Two battery packs, 2.5 kg together, lie end to end in a hollow beam of a combat robot. This part keeps them from sliding out at the rear.

Distances are from the rear face of the last rubber pad, from the beam's side wall, and from the beam's floor.

- The pad is 24 mm high and 34 mm wide. Its middle is 36 mm above the floor and 20 mm from the wall.
- One M8 bolt comes up through the floor, 28 mm behind the pad's face and 18.9 mm from the wall.
- Another bolt's head begins 65 mm behind the pad's face.
- The beam is 88.9 mm high inside.
- Load: the packs at 20 g, 490 N to the rear.
- One a year. It must not swing round on its bolt.

The push arrives 36 mm above the floor and there is one bolt, so the part is an L with its foot behind the pad. I saw it from 50.8 × 50.8 × 9.525 mm angle in 6061-T6.

It is 38 mm wide, which backs the whole pad. One sawn end lies flat against the beam's wall and keeps the part from turning on its bolt.

The upright bends most just above the foot: 490 N × 26 mm = 13 N m, on 38 × 9.525² / 6 = 575 mm³, or 22 MPa. The foot reaches back 50.8 mm, which stays clear of the next bolt. It tips about its rear edge, 22.9 mm behind the bolt, so the bolt holds 490 × 36 / 22.9 = 770 N, little for an M8. Its hole is 9 mm.

The model, in CadQuery:

```python
"""Battery stop. Its end on x = 0 lies against the spine's web, which keeps it from turning."""

import cadquery as cq

CHANNEL_H = 44.45
WALL = 6.35
CLEAR = {3: 3.4, 4: 4.5, 6: 6.6, 8: 9.0}
SPINE_END = -395
WEB_Y = -CHANNEL_H / 2  # the spine's outer face
SPINE_BOLT_Y = 3  # the row of bolts in the spine's floor, from the robot's middle
STOP_BOLT = (-22, SPINE_BOLT_Y)
PACK_SIZE = (163, 45, 64)
PAD_SIZE = (24, 34, 6.35)
END_PAD_XS = [SPINE_END + k * (PAD_SIZE[2] + PACK_SIZE[0]) for k in range(3)]
STOP_X, STOP_LEG, STOP_T, STOP_W = END_PAD_XS[2] + PAD_SIZE[2], 50.8, 9.525, 38  # 2 x 2 x 3/8 inch angle
STOP_HOLE = (WEB_Y + WALL - STOP_BOLT[1], STOP_BOLT[0] - STOP_X)

stop = (
    cq.Workplane("YZ")
    .polyline([
        (0, 0),
        (STOP_LEG, 0),
        (STOP_LEG, STOP_T),
        (STOP_T, STOP_T),
        (STOP_T, STOP_LEG),
        (0, STOP_LEG),
    ])
    .close()
    .extrude(-STOP_W)
    .copyWorkplane(cq.Workplane("XY", origin=(0, 0, STOP_T)))
    .pushPoints([STOP_HOLE])
    .hole(CLEAR[8])
)

result = stop
```
